Behind a robot vacuum's brush roller, dust can escape under the frame that surrounds it. A strip along the frame's rear bar should narrow that gap.

- The bar's underside is flat and 3.3 mm above the floor. The free strip on it is 10 mm deep, front to back.
- The opening in front of the bar is 154.8 mm wide, and the brush throws dust back along all of it.
- The robot drives forward over door sills and carpet edges, so the strip must ride up on them and not catch. It must stay clear of a hard floor, so as not to mark it or drag.
- It sees grit, damp and floor cleaner.
- One per robot, 300,000 a year.

A straight strip of constant section is cheapest as an extruded profile, cut square to length. EPDM stands water, cleaner and grit, and gives way on a hard edge without scratching the floor.

The strip is 150.5 long, nearly the whole opening. It is 2 thick, which brings the gap under the bar from 3.3 down to 1.3 and still keeps it off a hard floor.

The section is 6 deep, within the 10 available, and its whole flat top serves for bonding to the bar. The front face starts only 0.3 high and slopes down over 3.5 to the full thickness, about 26 degrees. Sills and carpet edges therefore lift the strip instead of peeling it off. Behind the slope a flat of 2.5 runs along the floor, and the rear face is square.

CAD program (FreeCAD, mm):

```python
"""Guard lip. z = 0 is the bar's underside, to which its top is bonded; the floor lies at z = -3.3, and the robot drives toward -y."""

import FreeCAD as App
import Part
from FreeCAD import Vector

ROLLER = (-22, 20)
ROLLER_X = (-80, 70.5)


def along_x(section, x0, x1):
    """A side view (y, z) drawn out from x0 to x1."""
    points = [Vector(x0, y, z) for y, z in section]
    face = Part.Face(Part.makePolygon(points + points[:1]))
    return face.extrude(Vector(x1 - x0, 0, 0))


LIP_SECTION = [(ROLLER[0] + 18.5, 0), (ROLLER[0] + 18.5, -0.3), (ROLLER[0] + 22, -2), (ROLLER[0] + 24.5, -2), (ROLLER[0] + 24.5, 0)]

lip = along_x(LIP_SECTION, *ROLLER_X)

result = lip
Part.show(result)
```
